A crawler's tyre is held by clamping its beads against the rim, and this ring does so on the outer side. It can scrape along a rock when the tyre's sidewall folds.

- The rim's outer face is flat, from 44 mm inside to 55.9 mm outside. The tyre's bead lies round it and stands 0.4 mm proud before it is clamped.
- Behind the bead is a rib on the rim, 62 mm across.
- Six M2.5 x 30 cap screws on a 24.9 mm radius, with heads 4.5 mm wide and 2.5 mm high. They thread into a second ring, whose far face is 28.3 mm behind the rim's outer face; they must fill that thread but not stick out.
- Drivers take it off at the course.
- Needed: 400 a year.

The ring must stay flat between six screws and survive rock, so it is 3 mm of 6061-T6, turned and drilled.

At 64 mm outside it covers the bead and reaches 1 mm past the rim's rib, so the rubber is trapped over the rib's full height. The 44 mm bore matches the rim.

The screws set the depth of the head seats: 30 - 28.3 = 1.7 mm of metal under each head brings the tips flush with the far ring. So the counterbores are 1.3 mm deep and 4.8 mm wide, and the heads stand 1.2 mm proud. Sinking them fully would leave only 0.5 mm under the head and push the tips out at the back. Between counterbore and bore the wall is 0.5 mm, less at the chamfer, and carries no clamping load. The edges have 0.4 mm chamfers.

The part in CadQuery (millimetres):

```python
"""Outer ring."""

import cadquery as cq

M25_CLEAR = 2.7
RIM_BORE = 44
RING_D, RING_T, RING_SINK = 64, 3, 1.3
RING_SCREWS = (24.9, 0, 360, 6)  # radius, first angle, span, count

ring = (
    cq.Workplane("XY")
    .circle(RING_D / 2)
    .circle(RIM_BORE / 2)
    .extrude(RING_T)
    .edges("%CIRCLE")
    .chamfer(0.4)
)

ring = (
    ring.faces(">Z")
    .workplane(origin=(0, 0, RING_T))
    .polarArray(*RING_SCREWS)
    .cboreHole(M25_CLEAR, 4.8, RING_SINK)
)

result = ring
```
